The left end of a clamp's lead screw needs a bearing and an end stop.

Interfaces, measured inward from the outer face of the clamp's left cheek:
- cheek: Ø9 bore, 6.3 mm long;
- screw: flat Ø5.1 end at 6.7 mm, with a hole Ø3.5 H7, 8.8 mm deep, opening to 3.9 at its mouth;
- jaw: threaded 1/4-28 on the screw, its face comes out to 6.2 mm and must not be touched.

Duties:
- turn with the screw and hold it against inward pull, about 350 N when the jaws are forced open against a cheek;
- leave about 0.1 mm at the cheek's face;
- stay on for good, and look finished from outside.

It gets wet. 8,000 a year.

Since the cap never comes off, a press fit does the job with no extra piece. The pilot is 3.525 mm js7 and 8 mm long, which leaves 0.007 to 0.031 mm of interference in the reamed hole. I estimate 570 N of hold at the loosest fit, against the 350 N pull; a pull test has to confirm it. A tapered lead-in starts the pilot straight.

A 5.1 mm neck, 1 mm long, seats on the screw's end. It is slim enough for the jaw's thread to pass over it, so the 8.96 mm journal can stop short of the jaw. Outside, a domed head 12.4 mm across and 3.8 mm thick is the end stop.

The cap is turned from free-cutting brass. Pilot, seat and journal are cut in one chucking, so the screw runs true.

CAD program (FreeCAD, mm):

```python
"""End cap.

z = 0 is the head's inner face, 0.1 mm outside the cheek's outer face; z points outward.
CHEEK_IN, CHEEK_OUT, THREAD_END, NOSE_END, SPIGOT_X and KNOB_X are measured from the clamp's middle."""

import math

import FreeCAD as App
import Part
from FreeCAD import Vector

PLAY, END_PLAY = 0.04, 0.2
CHEEK_IN = 33
CHEEK_OUT = 39.3
JOURNAL = 9  # the cheek's bore
THREAD_END = CHEEK_IN
NOSE_D = 5.1
NOSE_END = CHEEK_IN - 0.4
ADJUST = 0.6
PILOT = 3.5
PILOT_L = 8
TIGHT = 0.025
SMALL_D = 12.4
CAP = (0.3, 1.9, 3.8)
SPIGOT_X = THREAD_END + ADJUST
KNOB_X = CHEEK_OUT + END_PLAY / 2


def domed(foot, d, rim, apex):
    """A turned knob: its outline (r, z) from the axis up to the rim, and a dome."""
    rise = apex - rim
    radius = ((d / 2) ** 2 + rise**2) / (2 * rise)
    half = math.asin(d / 2 / radius) / 2
    crown = Vector(radius * math.sin(half), 0, apex - radius * (1 - math.cos(half)))
    outline = [(0, apex), (0, foot[0][1]), *foot, (d / 2, rim)]
    points = [Vector(x, 0, z) for x, z in outline]
    sides = Part.makePolygon(points)
    dome = Part.Arc(points[-1], crown, points[0]).toShape()
    profile = Part.Face(Part.Wire(sides.Edges + [dome]))
    return profile.revolve(Vector(0, 0, 0), Vector(0, 0, 1), 360)


low, rim, apex = CAP
r, neck, journal, seat, end = (PILOT + TIGHT) / 2, NOSE_D / 2, (JOURNAL - PLAY) / 2, NOSE_END - KNOB_X, SPIGOT_X - KNOB_X
pilot = [(r - 0.15, seat - PILOT_L), (r, seat - PILOT_L + 0.5), (r, seat)]
spigot = [(neck, seat), (neck, end), (journal - 0.3, end), (journal, end + 0.3), (journal, 0)]

result = domed([*pilot, *spigot, (SMALL_D / 2 - low, 0), (SMALL_D / 2, low)], SMALL_D, rim, apex)
Part.show(result)
```
